This is the left-hand housing of a patrol robot's searchlight, one for each of 50 robots a year, which tilts with its shaft in rain and jets (IP55) and, at 2 kg with its lamp parts, meets 3 g shocks. From the crossing of tilt and optical axes, a hub flange of 78 mm lies 83 mm inboard, with a 36 mm pilot and four M5 screws on a 63 mm circle; a lamp bezel of 162 mm seats 118 mm ahead, with a 136 mm boss that carries an O-ring and six M3 screws on a 154 mm circle; and a tail cap seats 150 mm behind, with a 72 mm opening and four M3 screws on a 94 mm circle. A socket spanner must reach the hub's nut from outboard through a 40 mm bore, later plugged by a 45 mm head seated 60 mm out, and the body may reach 95 mm inboard and 125 mm elsewhere from the optical axis.

Three sealed openings, a cross bore and a tapering hollow body would need a mould with many slides. At 50 a year the barrel is sintered in PA12 and painted, with a 3 mm wall over most of its length.

Metal inserts take every screw. The hub's land is 80 mm across and 10 mm thick at its middle, with a face groove for an O-ring inside the screws. A 3 g shock on 2 kg is 59 N; 83 mm outboard it pulls two screws with 55 N each, and 118 mm ahead it pushes all four sideways with another 55 N.

A collar 10 mm deep stiffens each end. The front one gives the bezel's O-ring a plain 136.3 mm bore, and the rear one has a face groove for the cap's. Sintering holds the front bore only to about 0.4 mm either way, and the boss has just 0.3 mm of play in it, so the bezel might not go into a bore left as sintered. The bore is therefore sintered at 135.3 mm, which leaves at least 0.3 mm a side to cut, and after painting it is bored out to 136.3 mm H9. The program builds the finished barrel; make_lamp_barrel(0.5) builds the one to sinter. The bezel's designer is asked to hold the boss to 136 mm h9, paint included, so that the play never falls below 0.3 mm. Outboard, the bore opens into a 45.3 mm counterbore with a flared edge for the plug's O-ring, and two notches catch its snaps.

Outside run a hollow fairing, three ribs that end in the hood's petals, and a raised cheek round the plug.

CAD program (CadQuery, mm):

```python
"""Lamp barrel."""

import math
import cadquery as cq

INSERT_L = {3: 5, 4: 6, 5: 8}
SMALL_GROOVE, LARGE_GROOVE = (19.8, 22.5, 1.5), (38.8, 41.5, 1.5)  # radii and depth, for O-rings 40 x 2 and 78 x 2
WALL = 3  # printed and formed covers
SHAFT_HUB_AT = 79
TILT_HUB_D = 78
TILT_HUB_FLANGE = (3, 9)
TILT_HUB_PILOT = 36
TILT_HUB_PCD = 63
BARREL_X, BARREL_FRONT, BARREL_BACK = 171, 118, -150
BARREL_ROWS = [(82, BARREL_FRONT), (79, 92), (71, 52), (67, 0), (63, -80), (56, BARREL_BACK)]  # radius, place
HOOD_FRONT, FAIRING_END = 132, -140
FAIRING = (66, [(HOOD_FRONT, 112, 26), (104, 113, 28), (78, 99, 28), (-35, 91, 26), (FAIRING_END, 59, 18)])  # angle from outboard; place, height, half width
LOBES = [(132, [(HOOD_FRONT, 102, 12), (104, 101, 13), (20, 66, 10)]),
         (226, [(HOOD_FRONT, 95, 11), (104, 94, 12), (30, 66, 9)]),
         (-36, [(HOOD_FRONT, 98, 12), (104, 96, 13), (50, 79, 13), (-135, 61, 11)])]
HOOD_BACK = 88  # the hood is a collar that ends in a step
CHEEK = [(-42, 29), (-72, -30), (-142, -24), (-142, 26), (-60, 52), (HOOD_BACK + 8, 64), (HOOD_BACK + 8, 46)]  # the scoop's raised rear edge and its brow: place, height
CHEEK_PROUD = 9
BUNG_D, BUNG_HEAD_D, BUNG_SEAT, BUNG_CATCH, BUNG_ARM_W, BUNG_PLAY = 40, 45, 60, 43, 8, 0.3  # the socket spanner's way to the lock nut
PORT_AT, PORT_D = -118, 13
LAND_X = BARREL_X - SHAFT_HUB_AT - TILT_HUB_FLANGE[1]
LAND_T, LAND_RECESS_D = 10, 50
TAIL_PCD = 94
TAIL_OPENING_D = 72
BEZEL_D = 162
BEZEL_PCD = 154
BEZEL_BOSS_D = 136


def polar(radius, angle):
    return radius * math.cos(math.radians(angle)), radius * math.sin(math.radians(angle))


def circle_of(pcd, count, start=0):
    return [polar(pcd / 2, start + 360 * k / count) for k in range(count)]


CENTRE = [(0, 0)]


def discs(spots, diameter, start, end, plane="XY"):
    return (
        cq.Workplane(plane)
        .workplane(offset=start)
        .pushPoints(spots)
        .circle(diameter / 2)
        .extrude(end - start)
    )


def face_groove(inner, outer, depth, z=0, plane="XY"):
    return cq.Workplane(plane).workplane(offset=z).circle(outer).circle(inner).extrude(depth)


def pod(rows, inset=0):
    """A smooth body of revolution through rows of radius and place."""
    return (
        cq.Workplane(cq.Plane(origin=(0, 0, 0), xDir=(0, -1, 0), normal=(-1, 0, 0)))
        .spline([(r - inset, z) for r, z in rows])
        .lineTo(0, rows[-1][1])
        .lineTo(0, rows[0][1])
        .close()
        .revolve(360, (0, 0), (0, 1))
    )


def lobe(angle, rows, inset=0):
    """A rib along the barrel that ends in a petal of the hood."""
    root, flare, sections = 40, 0.42, []
    for z, height, half in rows:
        top, half = height - inset, half - inset
        wide = half + flare * (top - root)
        section = (
            cq.Sketch()
            .polygon([(root, -wide), (top, -half), (top, half), (root, wide), (root, -wide)])
            .vertices(">X")
            .fillet(8 - inset)
        )
        sections.append(section.moved(cq.Location(cq.Vector(0, 0, z))))
    return cq.Workplane("XY").placeSketch(*sections).loft(ruled=True).rotate((0, 0, 0), (0, 0, 1), angle)


def make_lamp_barrel(stock=0):
    """The left barrel, with its outboard side toward +X. Z points ahead along the optical axis, and Y is up.
    stock: left on the front bore's wall, 0.5 for sintering; it is bored out after painting."""
    collar = 10
    cheek = pod(BARREL_ROWS, -CHEEK_PROUD).intersect(
        cq.Workplane("YZ")
        .workplane(offset=30)
        .polyline([(y, z) for z, y in CHEEK])
        .close()
        .extrude(70)
        .edges("|X")
        .fillet(6)
    )

    room = (
        lobe(*FAIRING, WALL)
        .intersect(discs(CENTRE, 300, FAIRING_END + WALL, HOOD_FRONT + 1))  # the fairing's end wall
        .union(pod(BARREL_ROWS, WALL))
        .intersect(discs(CENTRE, 300, BARREL_BACK + collar, BARREL_FRONT - collar))
        .cut(discs(CENTRE, BUNG_HEAD_D + 2 * WALL, BUNG_CATCH - 2, 100, "YZ"))
    )

    barrel = pod(BARREL_ROWS).union(
        discs(CENTRE, BEZEL_D + 3, HOOD_BACK, BARREL_FRONT).edges("<Z").chamfer(1.5)
    )
    for angle, rows in (FAIRING, *LOBES):
        barrel = barrel.union(lobe(angle, rows))
    barrel = (
        barrel.union(cheek)
        .union(discs(CENTRE, TILT_HUB_D + 2, -LAND_X, -40, "YZ"))
        .cut(room)
    )

    mouth = BEZEL_BOSS_D / 2 + 0.15 - stock
    front = (
        cq.Workplane("XZ")
        .polyline([
            (0, BARREL_FRONT - collar - 1),
            (mouth, BARREL_FRONT - collar - 1),
            (mouth, BARREL_FRONT - 1 - stock),
            (mouth + 1 + stock, BARREL_FRONT),
            (BEZEL_D / 2 + 2, BARREL_FRONT),
            (BEZEL_D / 2 + 2, HOOD_FRONT + 1),
            (0, HOOD_FRONT + 1),
        ])
        .close()
        .revolve(360, (0, 0), (0, 1))
    )
    bung_chamfer = (
        cq.Workplane("YZ")
        .workplane(offset=BUNG_SEAT - 1.5)
        .circle(BUNG_D / 2 - 0.5)
        .workplane(offset=1.5)
        .circle(BUNG_D / 2 + 1)
        .loft()
    )
    bung_arms = (
        cq.Workplane("YZ")
        .workplane(offset=BUNG_CATCH - 3)
        .rect(2 * BUNG_D - 20, BUNG_ARM_W + 2 * BUNG_PLAY)
        .extrude(3)
    )

    return (
        barrel.cut(front)
        .cut(discs(circle_of(BEZEL_PCD, 6), 4, BARREL_FRONT - INSERT_L[3] - 3, BARREL_FRONT))
        .cut(discs(CENTRE, TAIL_OPENING_D, BARREL_BACK, BARREL_BACK + collar + 1))
        .cut(discs(circle_of(TAIL_PCD, 4, 45), 4, BARREL_BACK, BARREL_BACK + INSERT_L[3] + 2))
        .cut(face_groove(*LARGE_GROOVE, BARREL_BACK))
        .cut(face_groove(*SMALL_GROOVE, -LAND_X, "YZ"))
        .cut(discs(CENTRE, TILT_HUB_PILOT + 0.4, -LAND_X, -40, "YZ"))
        .cut(discs(CENTRE, LAND_RECESS_D, LAND_T - LAND_X, -40, "YZ"))
        .cut(discs(circle_of(TILT_HUB_PCD, 4, 45), 6, -LAND_X, INSERT_L[5] + 4 - LAND_X, "YZ"))
        .cut(discs([(0, PORT_AT)], PORT_D, 63, 80, "YZ"))
        .cut(discs(CENTRE, BUNG_HEAD_D + BUNG_PLAY, BUNG_SEAT, 80, "YZ"))
        .cut(discs(CENTRE, BUNG_D, 0, BUNG_SEAT, "YZ"))
        .cut(bung_chamfer)
        .cut(bung_arms)
    )


result = make_lamp_barrel()
```
